- Stops the piston of a small air cylinder softly at an end of its stroke. One sits in each piston face: 20,000 a year.
- Seat: round undercut recess, 16 mm at the floor, 15.4 mm at the mouth, 0.8 mm deep, with a 0.2 mm radius in the corner of its floor. It must stay in without glue.
- In the middle: a 10 mm rod on one face, a rivet head of 8.6 mm on the other.
- At the end of the stroke the piston's metal rim must stand 0.7 mm off the stop. The rear stop is flat; the front one has a ring-shaped gap from 13.6 to 14.1 mm across.
- Each landing brings 0.1 J with 6 bar still pushing. At rest it carries up to 314 N.
- Air must get under the piston while it rests on the stop.
- Greased air, -20 to 80 °C.

Repeated blows in greased air suit TPU, and 20,000 a year justify a small injection mould. One shape serves both faces: the 10.6 mm bore clears rod and rivet head alike.

The ring is 1.5 mm high, 0.8 mm in the recess and 0.7 mm proud. Its foot is 15.7 mm across at its widest and narrows to 15.4 mm at the mouth, so it snaps into the undercut and catches 0.17 mm a side behind the mouth. The foot's outer edge has a 0.3 mm radius: a sharp edge, 16 mm across, would run 0.15 mm into the radius in the recess's corner, which could hold the ring off the floor. In the mould that same taper is draft. The gate lies on the hidden base. The parting line runs round the widest line of the rounded foot, 0.3 mm above the base and still hidden in the recess, and the mould needs no slides.

Eight notches, 1.5 mm wide and 0.6 mm deep, cross the face and let air in. About 56 mm² still bears on the front stop, so 314 N gives 6 MPa. I estimate that it can store 0.46 J against the 0.18 J of a landing with the air's push included. That and its life need a test.

CAD program (CadQuery, mm):

```python
"""Cushion. z = 0 lies on the floor of the piston's recess."""

import math
import cadquery as cq

RECESS_D, RECESS_MOUTH, RECESS_DEPTH = 16, 15.4, 0.8  # dovetail that holds a cushion
CUSHION_BORE, CUSHION_PROUD = 10.6, 0.7
FOOT_RADIUS = 0.3  # clears the 0.2 radius in the corner of the recess's floor
NOTCHES, NOTCH_W, NOTCH_DEPTH = 8, 1.5, 0.6  # let air under a cushion that lies on its stop
DRAFT = 5


def tan(degrees):
    return math.tan(math.radians(degrees))


height = RECESS_DEPTH + CUSHION_PROUD
cushion = (
    cq.Workplane("XZ")
    .polyline([
        (CUSHION_BORE / 2, 0),
        (RECESS_D / 2, 0),
        (RECESS_MOUTH / 2, RECESS_DEPTH),
        (RECESS_MOUTH / 2 - CUSHION_PROUD * tan(DRAFT), height),
        (CUSHION_BORE / 2 + height * tan(DRAFT), height),
    ])
    .close()
    .revolve(360, (0, 0), (0, 1))
    .edges("%CIRCLE")
    .edges(cq.selectors.RadiusNthSelector(-1))
    .fillet(FOOT_RADIUS)
)

floor_w = NOTCH_W - 2 * NOTCH_DEPTH * tan(DRAFT)
notch = (
    cq.Workplane("YZ")
    .polyline([
        (-floor_w / 2, height - NOTCH_DEPTH),
        (floor_w / 2, height - NOTCH_DEPTH),
        (NOTCH_W / 2, height),
        (-NOTCH_W / 2, height),
    ])
    .close()
    .extrude(RECESS_D / 2)
)
for i in range(NOTCHES):
    cushion = cushion.cut(notch.rotate((0, 0, 0), (0, 0, 1), i * 360 / NOTCHES))

result = cushion
```
